- Cools three welding thyristors and carries their current; two face each other across an air tunnel. 24 a year.
- Datum: middle of the device face.
- Thyristors: M24 × 1.5 studs, 19 long, at 0 and ±110 along the tunnel. Heat: 800 W in all.
- The tunnel's middle is 139 behind the face; the fan's frame is 180 along from the datum. The fan moves 1800 m³/h through both sinks.
- Insulating bars below: M6 screws 17 behind the face, at ±119 and ±141 along.
- Copper bar above, at the end away from the fan: one M12, 17 behind the face, 151 along.
- Thermal switch, M5, opens at 85 °C. Air up to 40 °C.
- Left and right should be the same part.

At 800 W the fins need area. Eighteen gaps, each with two walls of 100 by 340 mm, give 1.2 m². With about 30 W/m²K in the fan's stream, the rise is 800 / (1.2 × 30) = 22 K, so at 40 °C the sink stays well under the switch's 85 °C.

The fins run along the air, which is what an extrusion gives. I take a stock profile in 6063-T6 and saw it to 340 mm, so there is no die to buy. The fins are 3.5 mm thick with 11 mm gaps that dust does not soon block.

The base is 34 mm thick: it spreads the heat and leaves 9 mm behind the deepest stud hole. At 134 mm overall, the fins stop 5 mm short of the tunnel's middle, so both sinks fit without touching. The M12 hole is repeated at both ends, which lets one part serve left and right.

The model, in build123d:

```python
"""Heat sink. An extrusion along z, standing on its edge with x up: the thyristors are screwed into its base at y = 0, and the fins lie behind."""

from build123d import *

PITCH = {4: 0.7, 5: 0.8, 6: 1, 8: 1.25, 10: 1.5, 12: 1.75, 16: 2, 20: 2.5}
CORE = {4: 3.3, 5: 4.2, 6: 5, 8: 6.8, 10: 8.5, 12: 10.2, 16: 14, 20: 17.5}
DOWN = (Align.CENTER, Align.CENTER, Align.MAX)
CUT, SIDES = Mode.SUBTRACT, (-1, 1)
FACING = {"+z": ((1, 0, 0), (0, 0, 1)), "-z": ((1, 0, 0), (0, 0, -1)), "-y": ((1, 0, 0), (0, -1, 0)),
          "+y": ((-1, 0, 0), (0, 1, 0)), "+x": ((0, 1, 0), (1, 0, 0)), "-x": ((0, -1, 0), (-1, 0, 0))}


def on(way, x=0, y=0, z=0, turn=0):
    """A place whose own z points that way; on the x and y faces its own y points along +z."""
    return Location(Plane((x, y, z), *FACING[way])) * Rot(0, 0, turn)


def spots(face, points):
    return [face * Pos(x, y) for x, y in points]


FIN = 3.5
FIN_GAP = 11
FIN_GAPS = 18
SINK_BASE = 34
SINK = (FIN_GAPS * (FIN + FIN_GAP) + FIN, SINK_BASE + 100, 340)
SINK_SWITCH = (45, 55)
THYRISTORS_Y, THYRISTOR_STUD, THYRISTOR_TAP = (-110, 0, 110), (24, 19, 1.5), 22  # diameter, length, pitch; depth of its thread in the sink
SINK_BAR_Y = 130
SINK_SCREW_Y = 11
BUS_BOLT_Y = 19


def drill(face, d, depth, points=((0, 0),)):
    with Locations(*spots(face, points)):
        Cylinder(d / 2, depth, align=DOWN, mode=CUT)


def tap(face, m, depth, points=((0, 0),)):
    """Blind tapped holes; the tap drill goes two pitches further."""
    drill(face, m, depth, points)
    drill(face, CORE[m], depth + 2 * PITCH[m], points)


height, depth, length = SINK
with BuildPart() as p:
    with BuildSketch():
        Rectangle(height, depth, align=(Align.CENTER, Align.MAX))
        with Locations((0, -SINK_BASE)):
            with GridLocations(FIN + FIN_GAP, 0, FIN_GAPS, 1):
                Rectangle(FIN_GAP, depth, align=(Align.CENTER, Align.MAX), mode=CUT)
    extrude(amount=length / 2, both=True)
    d, _, pitch = THYRISTOR_STUD
    drill(on("+y"), d, THYRISTOR_TAP, [(0, z) for z in THYRISTORS_Y])
    drill(on("+y"), d - pitch, THYRISTOR_TAP + 2 * pitch, [(0, z) for z in THYRISTORS_Y])
    tap(on("+y"), 5, 10, [SINK_SWITCH])
    tap(on("-x", -height / 2, -SINK_BASE / 2), 6, 16, [(0, s * SINK_BAR_Y + k * SINK_SCREW_Y) for s in SIDES for k in SIDES])
    tap(on("+x", height / 2, -SINK_BASE / 2), 12, 26, [(0, s * (length / 2 - BUS_BOLT_Y)) for s in SIDES])

result = p.part
```
